- Four of these hold a load deck on two cross rods of a robot, so 1,200 a year.
- The rod is 8 mm thick and level, its axis 7 mm below the deck's underside.
- Along the rod, spacers clamp the part between two faces 8 mm apart.
- The deck is 5 mm thick. Its M3 × 10 screws come down from above, 9 mm to each side of the rod's axis and midway between the two spacers.
- The deck carries 800 N; count on 400 N on one saddle when the load sits at one end.
- The deck is taken off for every battery change.
- Dry indoor use.

A short length of flat bar does this job: 6061, 8 mm thick to fill the gap between the spacers, sawn, milled to 26 × 14 mm with corners rounded to 1.5 mm, then drilled and tapped in a jig.

The height is 14 mm, twice the rod's distance from the deck, with the rod's hole in the middle. The M3 threads go right through. So the saddle is the same either way up, and nobody can fit it wrongly.

At 26 mm long it leaves 2.5 mm of metal outside each thread and about 3.5 mm between thread and rod. The hole is 8.1 mm, which slides over the rod by hand.

With 400 N on it, the pressure on the rod is 400 / (8 × 8) = 6 MPa. The screws find 5 mm of thread below the deck, enough for aluminium that is undone now and then.

The part in OpenSCAD (millimetres):

```openscad
// Deck saddle. The rod's axis is z, and the deck rests on the face at y = 7.

$fn = 96;

TIE_V = 102;
ROD_D = 8;
DECK_V = 109;
SADDLE_T = 8;
SADDLE_L = 26;
SADDLE_SCREW = 9;

SADDLE_H = 2 * (DECK_V - TIE_V);
SADDLE_R = 1.5;
ROD_HOLE = ROD_D + 0.1;
SCREW_HOLE = 3;
eps = 0.01;

module rounded_rectangle(l, h, r) {
    offset(r = r)
        square([l - 2 * r, h - 2 * r], center = true);
}

module saddle() {
    difference() {
        linear_extrude(height = SADDLE_T)
            difference() {
                rounded_rectangle(SADDLE_L, SADDLE_H, SADDLE_R);
                circle(d = ROD_HOLE);
            }
        for (s = [1, -1])
            translate([s * SADDLE_SCREW, 0, SADDLE_T / 2])
                rotate([90, 0, 0])
                    cylinder(d = SCREW_HOLE, h = SADDLE_H + 2 * eps, center = true);
    }
}

saddle();
```
